On a quadcopter, a motor hangs under the tip of each of four arms. This part ties two neighbouring tips together so that the arms can't swing sideways.

Requirements:
- It lies on the flat tops of the two arm tips, held at each end by one M4 screw. The screws are 358.9 mm apart.
- A 10 mm service hole in each arm, centred 15 mm beyond the screw, must stay open.
- The rotors turn at up to 8,500 rpm, which shakes the frame at up to 142 Hz. The part's first bending frequency must lie clearly above that.
- Every gram counts, since the craft carries four.
- Outdoors, dry, -10 to 40 °C.
- 800 a year.

Stiffness for its mass decides this part, not strength. I rout it from 6061-T6 plate as a bar 11 wide and 5 thick, and cut a groove 8.4 wide and 3.7 deep into its underside. That leaves a channel with a 1.3 skin and 1.3 walls.

The channel has 24 mm² and 49 mm⁴. With both ends held fast over 359 mm it first bends at about 200 Hz, well above 142. A solid bar of the same outline comes to nearly the same frequency with 55 mm², so the groove saves over half the section's mass at no cost in frequency. A solid bar only 3 thick would bend at about 120 Hz, inside the rotors' range.

The groove stops 13 short of each screw, so the heads clamp solid metal. The ends reach 7.5 past the screws, which keeps them 2.5 clear of the service holes. The screw holes are 4.5.

The model, in FreeCAD:

```python
"""Outer brace."""

import math
import FreeCAD as App
import Part
from FreeCAD import Vector

M4_CLEAR = 4.5
CUTTER_R = 2.5  # inside corners of routed plates
SKIN = 1.3
WHEELBASE = 550
MOTOR_R = WHEELBASE / 2
MOTOR_XY = MOTOR_R * math.cos(math.radians(45))
MOTOR_PCD = 30
BRACE_W, BRACE_T, BRACE_END = 11, 5, 7.5
BRACE_LAND = 13  # solid beside each screw of the grooved braces
BRACE_PITCH = 2 * MOTOR_XY - MOTOR_PCD


def round_corners(solid, radius):
    """Fillet the upright edges of a prism."""
    return solid.makeFillet(radius, [e for e in solid.Edges if e.BoundBox.ZLength > 1])


def holes(plate, points, diameter):
    height = plate.BoundBox.ZMax
    return plate.cut([Part.makeCylinder(diameter / 2, height + 2, Vector(x, y, -1)) for x, y in points])


def hollow(plate, outlines, depth):
    """Pockets in a plate's underside, from their corners."""
    for corners in outlines:
        points = [Vector(x, y, 0) for x, y in corners]
        pocket = Part.Face(Part.makePolygon(points + points[:1])).extrude(Vector(0, 0, depth))
        plate = plate.cut(round_corners(pocket, CUTTER_R))
    return plate


def strip(start, end, width, y=0):
    return [(start, y - width / 2), (end, y - width / 2), (end, y + width / 2), (start, y + width / 2)]


reach = BRACE_PITCH / 2 - BRACE_LAND
length = BRACE_PITCH + 2 * BRACE_END
brace = Part.makeBox(length, BRACE_W, BRACE_T, Vector(-length / 2, -BRACE_W / 2, 0))
brace = round_corners(brace, 3)
brace = holes(brace, [(BRACE_PITCH / 2, 0), (-BRACE_PITCH / 2, 0)], M4_CLEAR)
brace = hollow(brace, [strip(-reach, reach, BRACE_W - 2 * SKIN)], BRACE_T - SKIN)

result = brace
Part.show(result)
```
